A folding drone arm has to click into its open position and stay there against about 2.5 N at its tip, 77 mm from the hinge: 0.19 N m. This spring does it.

The arm turns on a round barrel of 6.5 mm radius. The barrel has a bump 0.7 mm high with a 45° holding face; take friction as 0.3. The band you press on is 2.4 mm high along the axis. Your back rests on a plane 7.5 mm from the hinge axis, on two seats whose inner edges lie 13.2 mm to one side of the axis and 9.0 mm to the other. End walls stand at 14.5 and 10.3 mm. The slots are 1.1 mm deep and 4.1 mm high along the axis. Away from the bump, keep roughly 8 N on the barrel. Indoor and garden use, a few thousand folds. We need 800,000 a year.

A plain leaf with a formed nose fits the flat slots and can be blanked from strip. I choose 0.4 × 4 mm, 24.6 mm long. On supports 22.2 mm apart it has 3EIL/(a²b²) = 21 N/mm. The nose stands 1.4 mm above the back, so the barrel pushes it in by 0.4 mm: 8 N. On the crest it is 1.1 mm and 23 N.

Part way up the 45° face, 18 N × tan(45° + 17°) × 6.9 mm gives about 0.23 N m, a little over the target. The bending stress on the crest is 122 N mm / 0.107 mm³, about 1,140 MPa in a flat strip; on the inside of the nose's 0.6 mm bend it is a fifth higher, about 1,370 MPa. That rules out soft steel, so the strip is blanked and formed soft, then hardened and tempered to about 50 HRC; C45 stands here for the spring strip C67S. The nose has 55° flanks and 0.6 mm inside radii. The ends stay flat and free to slide. Fatigue at this stress is to be tested.

The model, in FreeCAD:

```python
"""Click spring. A leaf with a nose towards +y; its back lies on y = 0."""

from math import cos, radians, sin

import FreeCAD as App
import Part
from FreeCAD import Vector

CLICK_T = 0.4
CLICK_W = 4
CLICK_LEGS = (-14.4, 10.2)
CLICK_R = 0.6
CLICK_FLANK = 55
CLICK_FOOT = (2 * CLICK_R + CLICK_T) * sin(radians(CLICK_FLANK)) + CLICK_T * cos(radians(CLICK_FLANK))  # from the nose to where each leg is flat

bend = CLICK_R + CLICK_T / 2

# centres of the three bends
heel = Vector(-CLICK_FOOT, CLICK_T / 2 + bend, 0)
nose = Vector(0, heel.y + CLICK_T * sin(radians(CLICK_FLANK)) - 2 * bend * cos(radians(CLICK_FLANK)), 0)
toe = Vector(CLICK_FOOT, heel.y, 0)


def arc_points(centre, radius, start, end):
    """Start, middle and end of an arc, with its angles in degrees."""
    return [
        centre + Vector(radius * cos(radians(a)), radius * sin(radians(a)), 0)
        for a in (start, (start + end) / 2, end)
    ]


def side(offset):
    """One side of the leaf from left to right, offset from its middle line towards +y."""
    arcs = [
        arc_points(heel, bend - offset, -90, -90 + CLICK_FLANK),
        arc_points(nose, bend + offset, 90 + CLICK_FLANK, 90 - CLICK_FLANK),
        arc_points(toe, bend - offset, -90 - CLICK_FLANK, -90),
    ]
    y = CLICK_T / 2 + offset
    start = Vector(CLICK_LEGS[0], y, 0)
    edges = []
    for points in arcs:
        edges.append(Part.LineSegment(start, points[0]).toShape())
        edges.append(Part.Arc(*points).toShape())
        start = points[2]
    edges.append(Part.LineSegment(start, Vector(CLICK_LEGS[1], y, 0)).toShape())
    return edges


back = side(-CLICK_T / 2)
front = side(CLICK_T / 2)
left, right = [
    Part.LineSegment(Vector(x, 0, 0), Vector(x, CLICK_T, 0)).toShape() for x in CLICK_LEGS
]
outline = Part.Wire(back + [right] + front[::-1] + [left])
leaf = Part.Face(outline).extrude(Vector(0, 0, CLICK_W))

result = leaf
Part.show(result)
```
